Background: the encoder of a servo motor sits in an open room at the motor's rear. This part closes that room against coolant spray (IP65) and comes off for service. Datum: the joint face, distances to the rear.

Requirements:
- Centre in a 70 mm bore, 7 mm deep, and seal there with a 67 x 1.5 O-ring.
- Match the motor's rear drum at the joint: 76.3 mm across, with a rib on each side, 32.3 mm wide and 80.3 mm across both.
- Use four M3 threads, 8 mm deep, at (±36.2, ±11.8).
- Clear the encoder's leads, which bow out to 3.4 mm behind the joint, up to 31 mm from the axis.
- Let a fitter free it when the O-ring sticks, without marking the seal's bore.
- 4,000 a year.

A thin cup with a flange and a short spigot is a natural die casting. A380 gives 2.5 mm walls, and only the spigot side needs turning.

The cup is 13 mm deep outside and 10.5 mm inside, so the leads keep about 7 mm of air. Its room is about 64 mm across, just wide enough for leads 31 mm from the axis. That leaves roughly 1.6 mm of wall under the O-ring's groove.

The spigot is 6 mm long and 0.04 mm smaller than the bore. The flange is 4 mm thick and follows the drum and its ribs, whose extra width carries the four screws outside the seal. An M3 x 10 screw then has 6 mm of thread.

At the middle of each rib a notch 8 mm wide, 3 mm deep and 1.5 mm high takes a screwdriver. It ends 2 mm outside the bore, so the blade never reaches the sealing face.

CAD program (FreeCAD, mm):

```python
"""Encoder cover."""

import math
import FreeCAD as App
import Part
from FreeCAD import Vector

FLANGE = 82
DRUM_D, RIB_W, RIB_R = 78, 34, 1.5  # the rear drum and its ribs
REAR_AT, COVER_AT, LENGTH = 150, 230, 243
STOCK = 0.5
DRAFT = 1.5
LONG_DRAFT = 0.6
LEAD = 0.5  # lead-in chamfer
SPIGOT_PLAY = 0.04  # off the diameter of a centring spigot
CLEAR = {2: 2.2, 2.5: 2.7, 3: 3.4, 4: 4.5}  # clearance holes
COVER_RING = (67, 1.5)
SQUEEZE, GROOVE_W = 0.2, 1.35  # of an O-ring's cord
COVER_SEAT = 70
SHIELD_L = COVER_AT - REAR_AT
COVER_L, COVER_WALL, COVER_FLANGE, COVER_SPIGOT, COVER_ROOM_D = LENGTH - COVER_AT, 2.5, 4, 6, 64
COVER_SPOTS = [(x, y) for x in (-36.2, 36.2) for y in (-11.8, 11.8)]
PRY_W, PRY_L, PRY_H, PRY_R = 8, 3, 1.5, 2  # a notch at each rib of the cover takes a screwdriver's blade
Z = Vector(0, 0, 1)


def slope(degrees):
    return math.tan(math.radians(degrees))


def broken(outline):
    """A turned outline with its chamfers cut: plain corners (diameter, z)."""
    corners = []
    for k, (d, z, *edge) in enumerate(outline):
        for other in (outline[k - 1], outline[(k + 1) % len(outline)]) if edge else ():
            share = edge[0] / math.hypot((other[0] - d) / 2, other[1] - z)
            corners.append((d + (other[0] - d) * share, z + (other[1] - z) * share))
        if not edge:
            corners.append((d, z))
    return corners


def turned(*outline):
    """A solid turned about z from half of its section."""
    points = [Vector(d / 2, 0, z) for d, z in broken(outline)]
    return Part.Face(Part.makePolygon(points + points[:1])).revolve(Vector(0, 0, 0), Z, 360)


def rounded_rectangle(length, width, r, z):
    """A wire centred on the z axis."""
    x, y = length / 2 - r, width / 2 - r
    centres = [(x, y), (-x, y), (-x, -y), (x, -y)]
    arcs = [Part.makeCircle(r, Vector(cx, cy, z), Z, 90 * k, 90 * k + 90) for k, (cx, cy) in enumerate(centres)]
    edges = []
    for k, arc in enumerate(arcs):
        last = arcs[k - 1]
        edges += [Part.makeLine(last.valueAt(last.LastParameter), arc.valueAt(arc.FirstParameter)), arc]
    return Part.Wire(edges)


def ring_groove(seat, ring, middle):
    """Root diameter and the two flanks of an O-ring's groove in a spigot."""
    cord = ring[1]
    return seat - 2 * cord * (1 - SQUEEZE), middle - cord * GROOVE_W / 2, middle + cord * GROOVE_W / 2


def groove_body(root, z0, z1):
    return turned((root, z0), (root + 5, z0), (root + 5, z1), (root, z1))


def drum_body(start, end, draft, less=0):
    """The rear section: a drum with a rib on each side, smaller all round by less."""
    r, length = DRUM_D / 2 - less, end - start
    inset = length * slope(draft)
    drum = Part.makeCone(r, r - inset, length, Vector(0, 0, start))
    ribs = Part.makeLoft([
        rounded_rectangle(FLANGE - 2 * less, RIB_W - 2 * less, RIB_R, start),
        rounded_rectangle(FLANGE - 2 * (less + inset), RIB_W - 2 * (less + inset), RIB_R - inset, end),
    ], True, True)
    drum = drum.fuse(ribs).removeSplitter()
    return drum.makeFillet(RIB_R, [e for e in drum.Edges if e.BoundBox.ZLength > length / 2 and RIB_W < abs(e.CenterOfMass.x) + 2 < DRUM_D / 2])


SWING_D = 2 * FLANGE * 0.75  # clears the corners of the flange's ribs
COVER_SPIGOT_FACE = [(SWING_D, 0), (COVER_SEAT - SPIGOT_PLAY, 0), (COVER_SEAT - SPIGOT_PLAY, -COVER_SPIGOT, LEAD), (COVER_ROOM_D - 4, -COVER_SPIGOT)]
COVER_GROOVE = ring_groove(COVER_SEAT, COVER_RING, -COVER_SPIGOT / 2)
COVER_EDGE = FLANGE / 2 - SHIELD_L * slope(LONG_DRAFT)


def cover_casting():
    front, s = -COVER_SPIGOT - STOCK, 2 * STOCK
    casting = drum_body(-STOCK, COVER_FLANGE, DRAFT, less=SHIELD_L * slope(LONG_DRAFT))
    casting = casting.makeChamfer(0.4, [e for e in casting.Edges if e.CenterOfMass.z > COVER_FLANGE - 0.01])
    casting = casting.fuse(turned((0, 0), (COVER_ROOM_D + 2 * COVER_WALL + 0.3, 0), (COVER_ROOM_D + 2 * COVER_WALL - 0.5, COVER_L), (0, COVER_L))).removeSplitter()
    casting = casting.makeFillet(3, [e for e in casting.Edges if e.CenterOfMass.z > COVER_L - 0.01])
    casting = casting.makeFillet(0.6, [e for e in casting.Edges if abs(e.CenterOfMass.z - COVER_FLANGE) < 0.01 and e.isClosed()])
    casting = casting.fuse(turned((0, front), (COVER_SEAT + s, front), (COVER_SEAT + s + 0.4, -STOCK), (0, -STOCK))).removeSplitter()
    return casting.cut(turned((0, front), (COVER_ROOM_D + 0.6, front), (COVER_ROOM_D - 0.8, COVER_L - COVER_WALL, 1.5), (0, COVER_L - COVER_WALL)))


cover = cover_casting()
cover = cover.cut(turned(*COVER_SPIGOT_FACE, (COVER_ROOM_D - 4, -10), (SWING_D, -10)))
cover = cover.cut(groove_body(*COVER_GROOVE))
for x, y in COVER_SPOTS:
    cover = cover.cut(Part.makeCylinder(CLEAR[3] / 2, COVER_L, Vector(x, y, -COVER_SPIGOT)))
notch = Part.Face(rounded_rectangle(2 * PRY_L, PRY_W, PRY_R, 0)).extrude(Vector(0, 0, PRY_H))  # pry notches
for x in (-COVER_EDGE, COVER_EDGE):
    cover = cover.cut(notch.translated(Vector(x, 0, 0)))

result = cover.removeSplitter()
Part.show(result)
```
